- Closes the middle of a rotating gear carrier that holds oil, and carries the gearbox's breather on the axis, which stays above the oil however the wheel stands.
- Datum: the carrier's outer face.
- The carrier has a 22 mm bore with a 1 mm chamfer at its mouth. An open ball bearing begins 8 mm in and must not be touched; the gears breathe through it.
- Three M4 threads, 8 mm deep, on a 40 mm circle at 60°, 180° and 300°. Screws are M4 × 10.
- Breather: M10 × 1, thread 8 mm long, on a flat sealing ring 14 mm across.
- Seal: an O-ring of 2 mm cord, 19 mm inside.
- No load but the screws' and a slight air pressure. Gear oil, indoor use.
- 400 a year.

With hardly any load, aluminium does, and everything but the screw holes lies on one axis. So it is turned from bar, parted off, drilled and tapped.

A spigot of 21.96 mm centres it in the bore and carries the O-ring. The groove's floor is 19 mm, which leaves 1.5 mm for the 2 mm cord, a squeeze of a quarter. The groove begins 2.2 mm in, beyond the bore's chamfer, so the ring seals on the straight wall. The spigot is 7 mm long and ends 1 mm short of the bearing, leaving air a way through.

The flange is 52 mm across and 4 mm thick, so an M4 × 10 screw has 6 mm of thread. Flange and spigot together give the breather 11 mm of depth, more than its thread needs, and 4.5 mm of wall remain under the groove.

The part in CadQuery (millimetres):

```python
"""Closing plate."""

import cadquery as cq

CLEARANCE = {3: 3.4, 4: 4.5, 5: 5.5, 6: 6.6, 8: 9, 10: 11}  # ISO 273 medium holes
EDGE, LEAD_IN, MOUTH = 0.5, 1, 0.3  # chamfers: plain edges, seats, mouths of tapped and reamed holes
PILOT_PLAY = 0.04
CORD_GROOVE = 2.8
CORD_DEPTH = 1.5

OIL_PLUG = 10
CLOSING_BORE = 22
CLOSING_D, CLOSING_T, CLOSING_PCD, CLOSING_PILOT, CLOSING_CORD = 52, 4, 40, 7, 2.2

plate = (
    cq.Workplane("XY")
    .circle(CLOSING_D / 2)
    .extrude(-CLOSING_T)
    .faces("<Z").edges().chamfer(LEAD_IN)
    .faces(">Z").edges().chamfer(MOUTH)
)

pilot = (
    cq.Workplane("XY")
    .circle((CLOSING_BORE - PILOT_PLAY) / 2)
    .extrude(CLOSING_PILOT)
    .faces(">Z").edges().chamfer(EDGE)
)

cord_groove = (
    cq.Workplane("XY", origin=(0, 0, CLOSING_CORD))
    .circle(CLOSING_BORE / 2)
    .circle(CLOSING_BORE / 2 - CORD_DEPTH)
    .extrude(CORD_GROOVE)
)

closing_holes = (
    cq.Workplane("XY", origin=(0, 0, -CLOSING_T))
    .polarArray(CLOSING_PCD / 2, 60, 360, 3)
    .circle(CLEARANCE[4] / 2)
    .extrude(CLOSING_T)
)

# the gears breathe through the open sun bearing
result = (
    plate.union(pilot)
    .cut(cord_groove)
    .faces(">Z").workplane(origin=(0, 0, CLOSING_PILOT))
    .hole(OIL_PLUG)
    .faces("<Z").edges(cq.selectors.RadiusNthSelector(0)).chamfer(MOUTH)
    .cut(closing_holes)
)
```
